This upper body of a waterproof fishing drone holds four arms, a battery and the electronics; 2,000 are needed a year. Measure from the middle of the rotor square, with z from the ground: the belly tray meets it at z 112.5 on fourteen M3 screws, and the battery drops in from above, its case 75.7 × 179.2 mm over its ribs at z 168, tapering 1° down to z 116.7, under a 119 × 219 mm lid with a sponge seal. The arms lie at 45°, at z 126 in front and 150.5 behind; each has a metal root 32.6 mm wide with a 24 mm stub, a flat top 9 mm above the arm's axis, and M3 holes 90.5, 100 and 113.7 mm out, and must fold sideways. The first two holes lie 12.5 mm toward the side to which the arm folds, the third 12 mm toward the other; a pivot screw comes down through the roof 113.5 mm out and 13 mm toward the folding side, and the arm's wires enter the hull on its axis in a 10 mm sleeve bedded in sealant. The hull also holds a 30 × 12 mm battery plug, sealed by an O-ring in the bay's floor 56 mm ahead of the middle, the power board on four M3 screws at z 107.8, four latch studs in the deck, a satellite receiver and a power button in the nose, and in the side walls two antennas at z 125 and two vents at z 148. Each rotor lifts 35 N at 335 mm. Expect sun, salt water 1 m deep and -10 to 40 °C; satellite signals must pass through the top.

Satellite signals rule out metal and carbon, and ASA stands the sun. With this many openings and bosses at 2,000 a year, it is injection moulded, with 2.2 mm walls and four slides for the arm openings.

The arms must swing through open slots that can't be sealed. So each shoulder is a wet room behind a bulkhead, and only the middle stays dry.

Each root hangs from flat pads under the shoulder's roof, which set the rotor upright. Thrust presses the outer end of the root into the pads and pulls on the inner screws: in front, 35 N × 217 mm, shared over levers of 27.5 and 18 mm, puts about 190 N on the innermost. Behind, the pad round the pivot stands 0.5 mm clear, and both inner screws lie on that side. So the root tips about a slanting line, from the second screw's pad to the outer pad on the other side: 35 N × 191 mm, shared over levers of 13.3, 5.1 and 5.7 mm, puts about 380 N on the innermost. Heat-set brass inserts must take that, and their pull-out needs a test at this load.

The bay has 1° of draft to match the battery. A lip 1.2 mm high round its mouth keeps water lying on the deck from running in when the battery is lifted.

The model, in build123d:

```python
"""Hull."""

from functools import cache
from math import atan2, degrees, radians, sqrt, tan
from build123d import *

SEAM_Z = 112.5  # hull above, belly tray below
WALL = 2.2
HULL_HALF, SIDE_LEAN, STRAIGHT, CORNER_R, EDGE_R = 57.5, 3, 80, 5, 2
DECK_Z, LID_Z, CROWN_Z = 166, 166.5, 177.5
CROWN_ACROSS, CROWN_ALONG = 500, 2400  # radii of the top
HULL_ROWS = [  # z, half width at the corners, y of the nose's corners and middle, y of the tail's corners and middle
    (SEAM_Z, 49, -142, -148.5, 144, 150.5),
    (140, 48.6, -139.5, -145.5, 141.5, 147.5),
    (LID_Z, 47.6, -134.5, -139.5, 135.5, 140.5),
    (182, 46.7, -130, -134.5, 130, 134.5),
]
RIM, RIM_HIGH = 2.5, 3
SHOULDER_END, SHOULDER_HALF, SHOULDER_BLEND = 121, 19, 2  # along and across the arm
BULKHEAD_X = 55.5  # dry face of the wall between hull and shoulder
BAY_HALF, BAY_FRONT, BAY_REAR, BAY_FLOOR_Z, BAY_R = 38, -68.5, 111, 116.2, 6
COAMING, COAMING_HIGH = (3.8, 5), 1.2  # a lip round the battery's seal keeps the deck's water out of the bay
DRAFT = 1
ANTENNA_Y, ANTENNA_Z, VENT_Z, FITTING_HOLE = -12.5, 125, 148, 6.8  # hole for the vent's thread, 1/4-36
SMA_HOLE = 6.5
SMA_FLAT = 6
BUTTON_AT, BUTTON_SEAT_Z, BUTTON_SIZE, BUTTON_HOLE, BUTTON_DEEP = (-33.5, -107), 175, (13, 28), 10.2, 4.4
GNSS_AT = (9, -111)
GNSS_Z = 164
GNSS_PITCH = 40
HULL_BOSS_D = 7.6
SIDE_BOSS_Z = 161
END_BOSS_Z = 151
BELLY_SCREWS = [  # x, y and the direction of the nearest wall
    *[(s * x, y, 90 - s * way) for s in (1, -1) for x, y, way in ((38, -138, 180), (51, -84, 90), (51, -25.5, 90), (51, 25.5, 90), (51, 84, 90), (38, 140, 0))],
    (0, -142, -90), (0, 144, 90),
]
INSERT_D = 4
INSERT_HOLE = 4
BOSS_D = 8
BOARD_Z = 106.2
LONG_INSERT_HOLE = 4.5
GLUE = 0.1
FRONT_Z, REAR_Z, FRONT_TOP, REAR_TOP = 126, 150.5, 151, 165
CORNERS = {  # direction, height of the arm, top of the shoulder, side of the hinge, turn seen from above (1 anticlockwise), blade angle
    "front left": (-45, FRONT_Z, FRONT_TOP, 1, -1, 53),
    "rear left": (45, REAR_Z, REAR_TOP, -1, 1, 112),
    "rear right": (135, REAR_Z, REAR_TOP, 1, -1, 51),
    "front right": (-135, FRONT_Z, FRONT_TOP, -1, 1, 124),
}
PIVOT_U = 113.5
PIVOT_V = 13
PIVOT_D = 4
PIVOT_WELL = 6.4
PIVOT_SHOULDERS = {FRONT_Z: 28, REAR_Z: 18}
SLOT_U = 107
SLOT_HALF = 4.9
CHEEK = 4.1
WINDOW_R, LIP_RELIEF = 1, {FRONT_Z: 0, REAR_Z: 0.5}  # the hinge window's back corners are round, and the low lip over a rear window stands clear of the root
ROOT_BACK = 102.5
ROOT_FACE = 118.3
ROOT_SCREWS = [(90.5, 12.5), (100, 12.5), (113.7, -12)]
ROOT_BOSS_D = 7.6
LOCK_D = 24
SLEEVE_D = 10
SLEEVE_FROM = 73
PILOT_SMALL = 1.8
LID_FRONT = -88
LID_REAR = 131
LID_REAR_CORNER = 128.5
LID_WALL = 2
LID_GAP = 0.5
BULGE_Y = 19.5
PLUG_Y = -56
PLUG_SIZE = (30, 12)
PLUG_R = 4
COLLAR_Z = 110.5
COLLAR_WALL = 1.8
LATCH_SEAT_Z = 173.6
LATCHES = {"front": (0, -81, 0, 1.6), "left": (48.5, BULGE_Y, 90, 0.8), "rear": (0, 122.5, 0, 0), "right": (-48.5, BULGE_Y, 90, 0.8)}  # x, y, direction, rise
HOOK_DROP = 3
STUD_AT = 8.5
STUD_NECK = 2.1
HOOK_Z = -LID_WALL - 0.2  # top of the hook, from the latch's seat
STUD_Z = HOOK_Z - HOOK_DROP - STUD_NECK
BOARD_T = 1.6
POWER_HOLES = [(x, y) for y in (-58, 42) for x in (-20.5, 20.5)]
SIDES = (1, -1)
ARMS = [Pos(0, 0, z) * Rot(0, 0, way) for way, z, *_ in CORNERS.values()]
LATCH_SEATS = [Pos(x, y, LATCH_SEAT_Z + rise) * Rot(0, 0, way) for x, y, way, rise in LATCHES.values()]


def rod(start, end, d, end_d=None):
    """A cylinder or cone between two points."""
    way = Vector(end) - Vector(start)
    seat = Plane(start, z_dir=way)
    return Solid.make_cone(d / 2, end_d / 2, way.length, seat) if end_d else Solid.make_cylinder(d / 2, way.length, seat)


def outline(points, radius=0, on=Plane.XY):
    """A polygon with rounded corners; a third number in a point is that corner's own radius."""
    face = Face(Wire.make_polygon([p[:2] for p in points]))
    for p in points:
        if r := p[2] if len(p) > 2 else radius:
            face = face.fillet_2d(r, [face.vertices().sort_by_distance((*p[:2], 0))[0]])
    return on * (face if face.normal_at().Z > 0 else -face)


def oblong(x0, x1, y0, y1, radius=0, on=Plane.XY):
    return outline([(x0, y0), (x1, y0), (x1, y1), (x0, y1)], radius, on)


def level(z):
    return Plane.XY.offset(z)


def across(x):
    """The plane of y and z at x."""
    return Plane.YZ.offset(x)


def facing(y):
    """The plane of x and z at y; it looks forward."""
    return Plane.XZ.offset(-y)


def lever(length, r0, r1):
    """Two circles, length apart along x, and the tangents between them."""
    lean = (r0 - r1) / length
    n = Vector(lean, sqrt(1 - lean**2))
    a, b = n * r0, Vector(length, 0) + n * r1
    under = [Vector(p.X, -p.Y) for p in (a, b)]
    return Face(Wire([Edge.make_line(*under), Edge.make_three_point_arc(under[1], (length + r1, 0), b), Edge.make_line(b, a), Edge.make_three_point_arc(a, (-r0, 0), under[0])]))


def side_x(z):
    return HULL_HALF - (z - SEAM_Z) * tan(radians(SIDE_LEAN))


def hull_plan(row, out=0, z=None):
    """The hull's outline in one row, grown by out."""
    w, c = side_x(row[0]) + out, row[1] + out
    nose_corner, nose, tail_corner, tail = row[2] - out, row[3] - out, row[4] + out, row[5] + out
    with BuildSketch(level(row[0] if z is None else z)) as plan:
        with BuildLine():
            for s in SIDES:
                Line((s * w, -STRAIGHT), (s * w, STRAIGHT))
                TangentArc((s * w, STRAIGHT), (s * c, tail_corner), tangent=(0, 1))
                TangentArc((s * w, -STRAIGHT), (s * c, nose_corner), tangent=(0, -1))
            ThreePointArc((c, tail_corner), (0, tail), (-c, tail_corner))
            ThreePointArc((c, nose_corner), (0, nose), (-c, nose_corner))
        make_face()
        fillet([v for v in plan.vertices() if abs(v.Y) > STRAIGHT + 1], max(CORNER_R + out, 1.5))
    return plan.sketch.face()


def seam_plan(z, out):
    return hull_plan(HULL_ROWS[0], out, z)


@cache
def crown(lower=0):
    """All that lies under the doubly curved top."""
    top, half = CROWN_Z - lower, 70
    edge = top - CROWN_ACROSS + sqrt(CROWN_ACROSS**2 - half**2)
    axis = Axis((0, 0, CROWN_Z - CROWN_ALONG), (1, 0, 0))
    with BuildPart() as under:
        with BuildSketch(Plane.XZ) as arch:
            with BuildLine():
                ThreePointArc((-half, edge), (0, top), (half, edge))
                Polyline((half, edge), (half, 90), (-half, 90), (-half, edge))
            make_face()
        revolve(axis=axis, revolution_arc=8)
    return under.part.rotate(axis, -4)


@cache
def hull_body(wall=0):
    with BuildPart() as body:
        loft([hull_plan(row, -wall) for row in HULL_ROWS])
        add(crown(wall), mode=Mode.INTERSECT)
        if not wall:
            fillet(body.faces().sort_by(Axis.Z)[-1].edges(), EDGE_R)
    return body.part


def shoulder(top, wall=0):
    """One shoulder, or the room in it, with x outward along the arm and y across it."""
    with BuildPart() as block:
        extrude(oblong(52, SHOULDER_END - wall, wall - SHOULDER_HALF, SHOULDER_HALF - wall, 1.2 if wall else 2.2, level(SEAM_Z)), top - SEAM_Z - (WALL if wall else 0), taper=DRAFT / 2)
        if not wall:
            fillet(block.faces().sort_by(Axis.Z)[-1].edges(), 1.5)
    return block.part


def hinge_window(side, reach=SHOULDER_END + 1):
    """The opening at a shoulder's corner in which the tongue swings, and the hole for the root's stub."""
    with BuildPart() as window:
        extrude(oblong(side * 6, side * (SHOULDER_HALF + 2), -SLOT_HALF, SLOT_HALF, 0, across(SLOT_U)), reach - SLOT_U, taper=-DRAFT / 2)
        fillet(window.faces().sort_by(Axis.X)[0].edges().filter_by(Axis.Y), WINDOW_R)
        add(rod((ROOT_FACE - 1, 0, 0), (reach, 0, 0), LOCK_D + 0.2))
    return window.part


def root_pads(side, roof, relief):
    """Hang from a shoulder's roof; their flat ends set the root, and with it the rotor, upright"""
    r, inner, wall = ROOT_BOSS_D / 2, 8.3, SHOULDER_HALF - 1.2
    with BuildPart() as pads:
        with BuildSketch(level(ROOT_TOP)):
            for u, v in ROOT_SCREWS[:2]:
                add(oblong(u - r, u + r, side * (v - r), side * (wall + r), r - 0.1))
            add(oblong(ROOT_SCREWS[2][0] - r, SHOULDER_END + r, -side * inner, -side * (wall + r), r - 0.1))
        extrude(amount=roof + 1 - ROOT_TOP, taper=-DRAFT / 2)
        with BuildSketch(level(ROOT_TOP + relief)):  # round the pivot screw
            add(oblong(PIVOT_U - 5, SHOULDER_END + r, side * inner, side * (wall + r), r - 0.1))
        extrude(amount=roof + 1 - ROOT_TOP - relief, taper=-DRAFT / 2)
    return pads.part


def pivot_well(side, z, top):
    """The pivot screw's way through the roof."""
    u, v, floor = PIVOT_U, side * PIVOT_V, PIVOT_SHOULDERS[z] - PIVOT_SEAT - 0.2
    return rod((u, v, ROOT_TOP), (u, v, floor), PIVOT_D + 0.2, PIVOT_D + 0.45) + rod((u, v, floor), (u, v, top - z), PIVOT_WELL)


def sma_cut_out(d=SMA_HOLE, flat=SMA_FLAT):
    """The flat lies toward -x."""
    with BuildSketch() as plan:
        Circle(d / 2)
        split(bisect_by=Plane.YZ.offset(d / 2 - flat))
    return plan.sketch.face()


def bay_plan(z, out=0):
    return oblong(-BAY_HALF - out, BAY_HALF + out, BAY_FRONT - out, BAY_REAR + out, BAY_R + out, level(z))


def lid_room(z, out=0):
    """The slab that the battery's lid takes out of the hull's top."""
    rear = LID_REAR + LID_GAP + out
    with BuildSketch(level(z)) as plan:
        with BuildLine():
            sag = (LID_REAR - LID_REAR_CORNER) * (65 / 48) ** 2
            ThreePointArc((65, rear - sag), (0, rear), (-65, rear - sag))
            Polyline((-65, rear - sag), (-65, LID_FRONT - LID_GAP - out), (65, LID_FRONT - LID_GAP - out), (65, rear - sag))
        make_face()
    return plan.sketch.face()


def screw_lobes(z, d):
    """A lobe round each belly screw that runs into the nearest wall."""
    return [Pos(x, y, z) * Rot(0, 0, way) * lever(12, d / 2, d / 2) for x, y, way in BELLY_SCREWS]


def stud_seats():
    return [(seat * Pos(STUD_AT, 0, STUD_Z)).position for seat in LATCH_SEATS]


@cache
def hull_room():
    """The dry room inside the hull: what is left round the bay, under the deck and between the bosses."""
    with BuildPart() as room:
        add(hull_body(WALL))
        loft([lid_room(DECK_Z - WALL, WALL), lid_room(CROWN_Z + 1, WALL + 0.4)], mode=Mode.SUBTRACT)
        extrude(bay_plan(DECK_Z, WALL), BAY_FLOOR_Z - WALL - DECK_Z, taper=DRAFT, mode=Mode.SUBTRACT)
        for (x, y, _), lobe in zip(BELLY_SCREWS, screw_lobes(SEAM_Z - 1, HULL_BOSS_D)):
            cored = SIDE_BOSS_Z if abs(y) < LID_REAR else END_BOSS_Z
            boss = Solid.extrude_taper(lobe, (0, 0, 66), -DRAFT / 2) - rod((x, y, SEAM_Z - 1), (x, y, cored), INSERT_D + 0.02, INSERT_D - (cored - SEAM_Z) * tan(radians(DRAFT)))
            add(boss, mode=Mode.SUBTRACT)
        for p, (x, y, way, _) in zip(stud_seats(), LATCHES.values()):
            toward = degrees(atan2(0 if x else y, x))
            extrude(Pos(p.X, p.Y, p.Z - INSERT_HOLE - 1.8) * Rot(0, 0, toward) * lever(4, 3.6, 3.6), 6, taper=-DRAFT, mode=Mode.SUBTRACT)
        for s in SIDES:
            x, y = GNSS_AT[0] + s * GNSS_PITCH / 2, GNSS_AT[1]
            add(rod((x, y, GNSS_Z), (x, y, CROWN_Z), 5, 5.4) - rod((x, y, GNSS_Z), (x, y, CROWN_Z), PILOT_SMALL), mode=Mode.SUBTRACT)
        with BuildSketch(level(BUTTON_SEAT_Z - BUTTON_DEEP)):  # flat seat for the button's nut
            with Locations(BUTTON_AT):
                RectangleRounded(14, 14, 4)
        extrude(amount=7, taper=-3, mode=Mode.SUBTRACT)
    return room.part


@cache
def hull_moulding():
    with BuildPart() as hull:
        add(hull_body())
        add([Rot(0, 0, way) * shoulder(top) for way, _, top, *_ in CORNERS.values()])
        fillet([e for e in hull.edges(Select.NEW) if e.center().Z > SEAM_Z + 1], SHOULDER_BLEND)
        loft([seam_plan(SEAM_Z, RIM), seam_plan(SEAM_Z + RIM_HIGH - 0.8, RIM - 0.1), seam_plan(SEAM_Z + RIM_HIGH, RIM - 0.7), seam_plan(SEAM_Z + RIM_HIGH + 2.5, -0.6)], ruled=True)
        with BuildSketch(level(BUTTON_SEAT_Z)):
            with Locations(BUTTON_AT):
                RectangleRounded(BUTTON_SIZE[0] + 1, BUTTON_SIZE[1] + 1, 2)
        extrude(amount=-3.5)
        loft([lid_room(DECK_Z), lid_room(CROWN_Z + 1, 0.3)], mode=Mode.SUBTRACT)
        extrude(bay_plan(DECK_Z, COAMING[1]) - bay_plan(DECK_Z, COAMING[0]), COAMING_HIGH)
        for p in stud_seats():
            add(rod((p.X, p.Y, DECK_Z - 1), p, 7))
            add(rod(p, p - Vector(0, 0, INSERT_HOLE), INSERT_D), mode=Mode.SUBTRACT)
        add(hull_room(), mode=Mode.SUBTRACT)
        extrude(bay_plan(DECK_Z), BAY_FLOOR_Z - DECK_Z, taper=DRAFT, mode=Mode.SUBTRACT)
        under = BAY_FLOOR_Z - WALL + 0.5  # the plug's collar and the power board's bosses hang under the bay
        extrude(plug_plan(COLLAR_Z, COLLAR_WALL), under - COLLAR_Z, taper=-DRAFT)
        for x, y in POWER_HOLES:
            add(rod((x, y, POWER_TOP), (x, y, under), BOSS_D, BOSS_D + 0.3) - rod((x, y, POWER_TOP), (x, y, under), INSERT_D))
        # The shoulders are wet rooms behind a bulkhead
        for (way, z, top, side, *_), arm in zip(CORNERS.values(), ARMS):
            s, lean = (1 if abs(way) < 90 else -1), (top - SEAM_Z) * tan(radians(DRAFT / 2))
            wet = outline([(s * (BULKHEAD_X + WALL), SEAM_Z), (s * 130, SEAM_Z), (s * 130, top), (s * (BULKHEAD_X + WALL + lean), top)], 0, facing(130))
            dry = outline([(s * BULKHEAD_X, SEAM_Z), (s * 51.5, SEAM_Z), (s * 51.5, top), (s * (BULKHEAD_X - lean), top)], 0, facing(130))
            bosses = [Solid.extrude_taper(lobe, (0, 0, 66), -DRAFT / 2) for lobe in screw_lobes(SEAM_Z - 1, HULL_BOSS_D)]
            for half, kept in ((wet, arm * root_pads(side, top - z - WALL, LIP_RELIEF[z])), (dry, bosses)):
                add(((Rot(0, 0, way) * shoulder(top, WALL)) & Solid.extrude(half, (0, -260, 0))) - kept, mode=Mode.SUBTRACT)
            add([arm * hinge_window(side), arm * pivot_well(side, z, top)], mode=Mode.SUBTRACT)
            add(arm * rod((SLEEVE_FROM - 2, 0, 0), (ROOT_BACK, 0, 0), SLEEVE_D + 3 * GLUE), mode=Mode.SUBTRACT)
            deep = max(top - z - WALL - ROOT_TOP, LONG_INSERT_HOLE)
            for u, v in ROOT_SCREWS:
                add(arm * rod((u, side * v, ROOT_TOP), (u, side * v, ROOT_TOP + deep), INSERT_D, INSERT_D - deep * tan(radians(DRAFT))), mode=Mode.SUBTRACT)
        add(rod((*BUTTON_AT, BUTTON_SEAT_Z - 5), (*BUTTON_AT, BUTTON_SEAT_Z), BUTTON_HOLE), mode=Mode.SUBTRACT)
        loft([plug_plan(COLLAR_Z, GLUE + 0.5), plug_plan(COLLAR_Z + 1, GLUE), plug_plan(BAY_FLOOR_Z, GLUE)], ruled=True, mode=Mode.SUBTRACT)
    return hull.part


@cache
def make_hull():
    with BuildPart() as hull:
        add(hull_moulding())
        for place in wall_fittings(VENT_Z):
            add(place * rod((0, 0, 1), (0, 0, -WALL - 1), FITTING_HOLE), mode=Mode.SUBTRACT)
        for place in wall_fittings(ANTENNA_Z):
            extrude(place * Pos(0, 0, 1) * sma_cut_out(), -WALL - 2, mode=Mode.SUBTRACT)
    return hull.part


def plug_plan(z, out=0):
    w, l = PLUG_SIZE[0] / 2 + out, PLUG_SIZE[1] / 2 + out
    return oblong(-w, w, PLUG_Y - l, PLUG_Y + l, PLUG_R + out, level(z))


def wall_fittings(z):
    """Seats on both side walls, with z pointing out of the wall and -x up."""
    return [Pos(s * side_x(z), ANTENNA_Y, z) * Rot(0, 0, 90 - 90 * s) * Rot(0, 90 - SIDE_LEAN, 0) for s in SIDES]


ROOT_TOP = SLOT_HALF + CHEEK
PIVOT_SEAT = SLOT_HALF + (PIVOT_U - SLOT_U) * tan(radians(DRAFT))
POWER_TOP = BOARD_Z + BOARD_T

result = make_hull()
```
